This shaft carries one propeller of a toy quadcopter at up to 5,900 rpm, with 6.6 mN·m of torque, 0.58 N of lift and about 0.6 N of side force from the gear, 5 mm beyond the lower bush. It runs in two bronze bushes of 2.0 mm bore whose outer flange faces are 14.3 mm apart. Below them a gear hub grips it in a blind 1.96 mm bore, 5.75 mm deep. Above them sits a plastic adapter with a blind socket 8.95 mm deep, whose bore can be made to suit. The gear goes on first and the shaft is pushed up through the bushes. The rotor needs 0.3 mm of end float without adjustment. Dust and damp grass are likely; 400,000 a year.

Length does the adjusting. Both hubs are pressed until the shaft's ends bottom, so 5.75 + 14.3 + 0.3 + 8.95 = 29.3 mm gives the end float, and both ends are ground to that length.

The journal is ground to 1.96 mm, 0.04 mm under the bush bore. The lower end stays at 2.0 mm for a 0.04 mm press in the gear. The upper end is drawn down to 1.8 mm so that its knurl passes the bushes without scoring them.

Strength is no issue: 0.6 N over some 7 mm to the middle of the bush bends the journal to about 6 MPa. Stainless 304 wire resists damp grass. It is cut, chamfered and drawn down in one blow, then knurled and ground, which wastes less metal than turning.

CAD program (CadQuery, mm):

```python
"""Rotor shaft. Its axis is z, with the propeller's end up; the lower bush's outer flange face lies at z = -2."""

import cadquery as cq

SHAFT_D, SHAFT_Z, SHAFT_TOP, SHAFT_CHAMFER = 2.0, -7.9, 21.4, 0.2
JOURNAL_D, JOURNAL_TOP = 1.96, 14.2
SHAFT_TIP_D = 1.8  # passes through the bushes with its knurl
BUSH_FLANGE_T = 0.5
LOWER_SEAT = -1.5
END_FLOAT = 0.15  # at each bush; gear and adapter are pressed home on the ground ends of the shaft
GEAR_HUB_TOP = LOWER_SEAT - BUSH_FLANGE_T - END_FLOAT


def shaft_profile(journal_d):
    """Radius and z from the gear's seat, along the journal, to the adapter's seat."""
    r, journal, tip, c = SHAFT_D / 2, journal_d / 2, SHAFT_TIP_D / 2, SHAFT_CHAMFER
    return [
        (0, SHAFT_Z),
        (r - c, SHAFT_Z),
        (r, SHAFT_Z + c),
        (r, GEAR_HUB_TOP - 0.4),
        (journal, GEAR_HUB_TOP - 0.4),
        (journal, JOURNAL_TOP),
        (tip, JOURNAL_TOP + 2 * c),
        (tip, SHAFT_TOP - c),
        (tip - c, SHAFT_TOP),
        (0, SHAFT_TOP),
    ]


def make_rotor_shaft():
    return (
        cq.Workplane("XZ")
        .polyline(shaft_profile(JOURNAL_D))
        .close()
        .revolve(360, (0, 0, 0), (0, 1, 0))
    )


result = make_rotor_shaft()
```
